Two of these brackets at the back of a shaker table each carry a locating cone that the tray is pressed against. The tray pushes each cone backward and sideways in turn with up to 260 N, once every turn at 400 rpm. The datum is the table's rear edge and its underside. The table is 6 mm thick, with two M5 threads 50 mm apart and 13 mm in from the edge, reached from below. The cone's flat base must stand upright 13 mm behind the edge, facing forward, with its axis 32 mm up and midway between the threads. An M5 screw holds it from behind, and its place must adjust by about 0.5 mm to suit the tray. Nothing, screw heads included, may reach more than 24.5 mm behind the edge. Spills and ethanol occur. The yearly need is 1,200.

The force acts 33.5 mm above the foot and repeats without end, so stiffness and low stress decide. The bracket is an L of 3 mm 304, 80 mm wide, laser-cut, bent once, tumbled and passivated.

The foot lies under the table and runs 45.5 mm in from its edge. When the tray pushes back, the foot's inner end presses up against the table, and the screws carry no more than a moderate pull. The highest moment is at the screw holes: 260 x 33.5 = 8,700 Nmm on a net 69 x 3 mm section gives 84 MPa. Even doubled at the rims of the holes, to 168 MPa, that is under the roughly 240 MPa that annealed 304 bears without end. Sideways the upright is loaded in its own plane.

The upright's front face stands 13 mm behind the table and its top 10 mm above the cone's axis. The cone's hole is 6 mm for an M5 screw, which gives the 0.5 mm of adjustment. The foot's holes are 5.5 mm.

CAD program (OpenSCAD, mm):

```openscad
// Rear stop. z = 0 is the table's underside and x = 0 is midway between the threads.
// y counts from the table's middle, so its rear edge lies at y = 225.

$fn = 96;
eps = 0.01;

TABLE_T = 6;
GLIDE = [25, 440, 1];
BED = TABLE_T + GLIDE[2];
TRAY = [850, 470];
GUIDE_T = 3;
CONE_Z = 25;
CONE_SEAT = 3;
CONE_SCREWS = [for (x = [-25, 25]) [x, 212]];

CONE_Y = TRAY[1] / 2 + CONE_SEAT;

WIDTH = 80;
LENGTH = 60;
BEND_R = 2 * GUIDE_T;  // to the middle of the sheet

function arc(c, r, from, to, steps = $fn / 4) =
    [for (i = [0 : steps])
        let (a = from + (to - from) * i / steps)
        c + r * [cos(a), sin(a)]];

// Sheet of thickness t, bent up at the corner of its middle line.
module bent(corner, length, top, t, r) {
    c = corner + [-r, r];
    polygon(concat(
        [[corner[0] - length, corner[1] - t / 2]],
        arc(c, r + t / 2, -90, 0),
        [[corner[0] + t / 2, top], [corner[0] - t / 2, top]],
        arc(c, r - t / 2, 0, -90),
        [[corner[0] - length, corner[1] + t / 2]]
    ));
}

difference() {
    translate([-WIDTH / 2, 0, 0])
        rotate([90, 0, 90])
            linear_extrude(WIDTH)
                bent([CONE_Y + GUIDE_T / 2, -GUIDE_T / 2], LENGTH,
                     BED + CONE_Z + 10, GUIDE_T, BEND_R);

    for (p = CONE_SCREWS)
        translate([p[0], p[1], -GUIDE_T - eps])
            cylinder(d = 5.5, h = GUIDE_T + 2 * eps);

    // the cone is set to the tray
    translate([0, CONE_Y - eps, BED + CONE_Z])
        rotate([-90, 0, 0])
            cylinder(d = 6, h = GUIDE_T + 2 * eps);
}
```
